This gear wheel has to turn around a fixed plastic bridge that stands up through its middle. With heights from the underside of its teeth, the bridge is 6.8 mm across up to 1.5 mm, then 3.6 mm across up to 3.1 mm. Above the bridge, the wheel must be fixed on an 11-tooth, module 0.3 pinion, shifted +0.35, whose turned-down end, 3.6 mm across and 1.6 mm long, starts at 3.1 mm. It is driven with 0.07 N·m at about 800 rpm by a 10-tooth, module 0.3 pinion, shifted +0.35, 8.1 mm away. On that same axis a 5.9 mm pinion begins 1.9 mm up, and another wheel's top face lies at –0.5 mm. It runs in grease; 30,000 are wanted each year.

A flat wheel can't reach its pinion here, because the bridge is in the way. I make it a hat: the teeth are on the brim, and the crown grips the pinion above the bridge.

The 8.1 mm centres give 44 teeth, with a shift of –0.35 to suit the driver. The brim is 1.4 mm thick, which keeps it 0.5 mm under the neighbouring pinion. The hat is 9.4 mm outside, 0.45 mm clear of that pinion, and 7.4 mm inside, 0.3 mm clear of the bridge. The wall between is 1.0 mm.

The crown is 1.5 mm thick, with a hole broached to the pinion's teeth for a keyed press fit.

The tooth load is only 0.07/0.0066 = 11 N, about 70 MPa, so brass is strong enough. It also turns cleanly, which matters for a thin hat hollowed from one end.

The part in CadQuery (millimetres):

```python
"""Second wheel. Hat-shaped, to clear the bridge over the motor pinion."""

import math
import cadquery as cq

DECK = 1.3
DECK_Z = 17.8
LEAD_IN = 0.3


class Gear:
    def __init__(self, module, teeth, shift, backlash):
        self.module = module
        self.teeth = teeth
        self.shift = shift
        self.backlash = backlash


PRESSURE_ANGLE, SHIFT = 20, 0.35
PINION_2 = Gear(0.3, 11, SHIFT, 0.01)
WHEEL_2 = Gear(0.3, 44, -SHIFT, 0.06)
FACE_1 = 1.0
FACE_2 = 1.4
HUB = 0.1
BREAK = 0.1
WHEEL_GAP = 0.5
CENTRE_PIN = 12.5
SHORT_PIN = 8
SHORT_PIN_SEAT = 1.6
BUSH_FLANGE = 0.2
DECK_BUSH_BODY = DECK - BREAK
HAT_D, HAT_BORE, HAT_CROWN = 9.4, 7.4, 1.5
KEY_PRESS = 0.02  # on each flank and tip of a pinion's hard stub teeth, which shave their seat in the wheel
PINION_1_Z = DECK_Z + BUSH_FLANGE
WHEEL_1_Z = PINION_1_Z + HUB
WHEEL_2_Z = WHEEL_1_Z + FACE_1 + WHEEL_GAP
PIN_TOP = DECK_Z - DECK_BUSH_BODY + CENTRE_PIN  # the centre pin is pressed flush with the foot of its bush
BRIDGE_TOP = PIN_TOP - SHORT_PIN
PINION_2_Z = BRIDGE_TOP + SHORT_PIN_SEAT
HAT_Z = PINION_2_Z + HUB + HAT_CROWN


def polar(radius, angle):
    return radius * math.cos(angle), radius * math.sin(angle)


def pitch_radius(gear):
    return gear.module * gear.teeth / 2


def tip_radius(gear):
    return pitch_radius(gear) + gear.module * (1 + gear.shift)


def root_radius(gear):
    return tip_radius(gear) - 2.25 * gear.module


def stub_radius(gear):
    return pitch_radius(gear) + gear.module / 2


def base_radius(gear):
    return pitch_radius(gear) * math.cos(math.radians(PRESSURE_ANGLE))


def half_tooth(gear, radius):
    """Half the angle that a tooth takes at this radius."""
    pressure, here = math.radians(PRESSURE_ANGLE), math.acos(min(base_radius(gear) / radius, 1))
    thick = math.pi / 2 + 2 * gear.shift * math.tan(pressure) - gear.backlash / gear.module
    return thick / gear.teeth + (math.tan(pressure) - pressure) - (math.tan(here) - here)


def tooth_gaps(gear, height):
    """What the hob takes out of a blank, leaving a tooth on +x."""
    low, high = max(base_radius(gear), root_radius(gear) + gear.module / 4), tip_radius(gear) + gear.module / 10
    flank = [polar(r, math.pi / gear.teeth - half_tooth(gear, r)) for r in (low, (low + high) / 2, high)]
    other = [(x, -y) for x, y in flank]
    gap = (
        cq.Workplane("XY")
        .moveTo(*flank[0])
        .threePointArc(flank[1], flank[2])
        .lineTo(high + gear.module, 0)
        .lineTo(*other[2])
        .threePointArc(other[1], other[0])
        .threePointArc((root_radius(gear), 0), flank[0])
        .close()
        .val()
    )
    return (
        cq.Workplane("XY")
        .polarArray(0, 180 / gear.teeth, 360, gear.teeth)
        .eachpoint(lambda loc: gap.moved(loc), True)
        .extrude(height)
    )


def keyed_hole(pinion):
    """Corners of the broached hole that grips a pinion's stub teeth."""
    radii = (base_radius(pinion) - pinion.module / 8, pitch_radius(pinion), stub_radius(pinion) - KEY_PRESS)
    flank = [(r, half_tooth(pinion, r) - KEY_PRESS / r) for r in radii]
    tooth = [(r, -half) for r, half in flank] + flank[::-1]
    return [polar(r, 2 * math.pi * k / pinion.teeth + half) for k in range(pinion.teeth) for r, half in tooth]


def rim(gear, face):
    """A wheel's rim as (radius, z), with broken edges."""
    tip = tip_radius(gear)
    return [(tip - BREAK, 0), (tip, BREAK), (tip, face - BREAK), (tip - BREAK, face)]


def wheel(gear, keyed_to, section):
    high = max(z for _, z in section)
    blank = cq.Workplane("XZ").polyline(section).close().revolve(360, (0, 0, 0), (0, 1, 0))
    hole = cq.Workplane("XY").polyline(keyed_hole(keyed_to)).close().extrude(high)
    return blank.cut(tooth_gaps(gear, high)).cut(hole)


HAT_HIGH = HAT_Z - WHEEL_2_Z
HAT_OUTSIDE = [*rim(WHEEL_2, FACE_2), (HAT_D / 2, FACE_2), (HAT_D / 2, HAT_HIGH - LEAD_IN), (HAT_D / 2 - LEAD_IN, HAT_HIGH)]

ceiling = HAT_HIGH - HAT_CROWN
hollow = [(0, HAT_HIGH), (0, ceiling), (HAT_BORE / 2, ceiling), (HAT_BORE / 2, BREAK), (HAT_BORE / 2 + BREAK, 0)]

result = wheel(WHEEL_2, PINION_2, hollow + HAT_OUTSIDE)
```
